In a robot's wrist, a strain-wave generator pushes along its 14 mm input shaft with up to about 200 N. This part passes that thrust to a small ball bearing. The generator's hub, 26 mm across, ends 5.7 mm from the bearing's face, and the shaft between them is 13.98 mm thick. The bearing is a 6901, 12 × 24 × 6 mm. Its inner ring measures 15.6 mm across at the face, and its outer ring begins at 20.4 mm. Between them lies the seal, 0.3 mm below the face. The outer ring sits in the reducer's slow output, 0.3 mm short of the shoulder that stops it. Shaft, generator, inner ring and this part turn at up to 3,200 rpm in grease. There is one in each robot, 300 a year.

The thrust must reach the inner ring without touching the outer one. A plain sleeve does that, turned and bored from C45 bar and blackened.

Its bore is 14 mm, an easy slide on the shaft. The outside is 17 mm: larger than the inner ring's face, so it bears out to that face's edge, and 1.7 mm clear of the outer ring all round. Its rim reaches over the seal but stays 0.3 mm off it, more than the bearing's end play of under 0.1 mm. Edges are broken by only 0.2 mm, because the ring's face is narrow. Contact lies between 14.4 and 15.6 mm, about 28 mm², and 200 N gives 7 MPa there.

The length is 5.6 mm, which leaves 0.1 mm in the gap. The sleeve therefore never forces hub and bearing apart, and the generator moves only that little before it bears on the inner ring. Both can then move 0.3 mm more until the outer ring meets its shoulder, so the generator is held after 0.4 mm and the bearing's end play, under 0.5 mm in all.

The model, in FreeCAD:

```python
"""Hub spacer."""

import FreeCAD as App
import Part
from FreeCAD import Vector

SHAFT = 14
LEAD_IN = 0.2
END_FLOAT = 0.3
HUB_SPACER = (17, 5.9 - END_FLOAT)


def make_hub_spacer():
    diameter, length = HUB_SPACER
    body = Part.makeCylinder(diameter / 2, length)
    bore = Part.makeCylinder(SHAFT / 2, length + 2, Vector(0, 0, -1))
    spacer = body.cut(bore)
    rims = [e for e in spacer.Edges if isinstance(e.Curve, Part.Circle)]
    return spacer.makeChamfer(LEAD_IN, rims)


result = make_hub_spacer()
Part.show(result)
```
